A turret's worm wheel runs in a closed case full of gear grease. The case has a round opening in its floor, and we need the part that closes it and also holds the wheel up on its hub. It turns with the wheel, at 21 degrees a second at most.

Heights are below the wheel's underside.
- Wheel: 55 mm bore, filled by the hub, whose end is level with the underside.
- Case floor: from 8 to 14 mm, bored 70 mm, with a 20 degree lead-in 1.5 mm long at the bottom. The part goes in from below.
- Four M8 screws on a 38 mm circle come from below, at 40, 120, 240 and 320 degrees, and clamp it to the hub. They run on through the hub and the turret's plate into the arm's support, and no other screws hold the arm down.
- The arm tips that support with up to 484 N m, over an edge 58 mm from the axis.
- A 20 mm cable way must stay open on the axis.
- The worm pushes the wheel down with up to 1.5 kN.

Needed: 50 a year.

One turned disc of 6061-T6 can do both jobs, because wheel and opening share an axis.

It is 14 mm thick, so it reaches from the wheel's underside to the floor's outer face. At 69.8 mm across it has 0.1 mm of air all round in the bore, and overlaps the wheel by about 6 mm outside the hub. That shoulder carries the 1.5 kN into four M8 screws, under 0.4 kN each. The arm pulls on the same screws: 484 N m over 58 mm is 8.3 kN, or 2.1 kN each, which makes 2.5 kN with the wheel's share. Tightened to 10 kN each, they hold both. Undoing them frees the arm, so it is propped first.

An O-ring groove lies 11 mm down, in the middle of the case's floor and above the lead-in. It leaves 1.6 mm for a 2 mm cord, a squeeze of 20 per cent. The rim moves at only some 13 mm/s, in grease, so a plain O-ring can serve as the turning seal.

The centre is bored 20 mm for the cable, with its lower edge broken by 1 mm. Turning comes first; the four 9 mm holes are then drilled in a jig. These let the disc sit 0.5 mm off the axis, more than its 0.1 mm of air, and nothing else centres it. So rim and centre bore are turned in one setting. Before the worm goes in, the turret is turned by hand with the screws just nipped, the disc is clocked in its centre bore and tapped true to 0.05 mm, and only then are the screws tightened.

The part in FreeCAD (millimetres):

```python
"""Turret cap. Keeps the wheel on its hub and shuts the gear case. z is up from the wheel's middle, so the wheel's underside lies at z = -14."""

import math
import FreeCAD as App
import Part
from FreeCAD import Vector

CLEAR = {3: 3.4, 4: 4.5, 5: 5.5, 6: 6.6, 8: 9.0}  # ISO 273
LEAD_IN = 0.5
GLAND_DEEP, GLAND_WIDE = 1.6, 2.7  # for O-rings of 2: from the groove's floor to the bore, and its width
TURRET_SET = (4, 1, 36, 25, 28)
BLOCK_FLOOR = 6
BLOCK_HALF = 28
BLOCK_BORE = 70
BLOCK_PLAY = 0.2
BLOCK_SEAL = BLOCK_FLOOR / 2 - BLOCK_HALF
TURRET_PCD = 38
TURRET_WAY = 20


def ring(pcd, count, start=0):
    return [(pcd / 2 * math.cos(math.radians(start + 360 * k / count)), pcd / 2 * math.sin(math.radians(start + 360 * k / count))) for k in range(count)]


TURRET_SCREWS = [ring(TURRET_PCD, 9)[k] for k in (1, 3, -3, -1)]


def rims(shape, *places):
    """The round edges of the shape at each (radius, z)."""
    return [
        e for e in shape.Edges
        if isinstance(e.Curve, Part.Circle)
        and any(abs(e.Curve.Radius - r) < 1e-4 and abs(e.Curve.Center.z - z) < 1e-4 for r, z in places)
    ]


def clearance(points, z, size, depth):
    """Clearance holes down from the height z."""
    return [Part.makeCylinder(CLEAR[size] / 2, depth, Vector(x, y, z), Vector(0, 0, -1)) for x, y in points]


def seal_groove(bore, z):
    """The space of an O-ring's groove about z, in a shaft that stands in that bore."""
    base = Vector(0, 0, z - GLAND_WIDE / 2)
    root = bore / 2 - GLAND_DEEP
    return Part.makeCylinder(bore / 2, GLAND_WIDE, base).cut(Part.makeCylinder(root, GLAND_WIDE, base))


face, boss = -TURRET_SET[4] / 2, BLOCK_BORE - BLOCK_PLAY
base = Vector(0, 0, -BLOCK_HALF)
cap = Part.makeCylinder(boss / 2, face + BLOCK_HALF, base)
cap = cap.cut(Part.makeCylinder(TURRET_WAY / 2, face + BLOCK_HALF, base))
cap = cap.makeChamfer(1, rims(cap, (TURRET_WAY / 2, -BLOCK_HALF), (boss / 2, face)))
cap = cap.makeChamfer(LEAD_IN, rims(cap, (boss / 2, -BLOCK_HALF), (TURRET_WAY / 2, face)))
cap = cap.cut(seal_groove(BLOCK_BORE, BLOCK_SEAL))
for hole in clearance(TURRET_SCREWS, face, 8, BLOCK_HALF):
    cap = cap.cut(hole)

result = cap
Part.show(result)
```
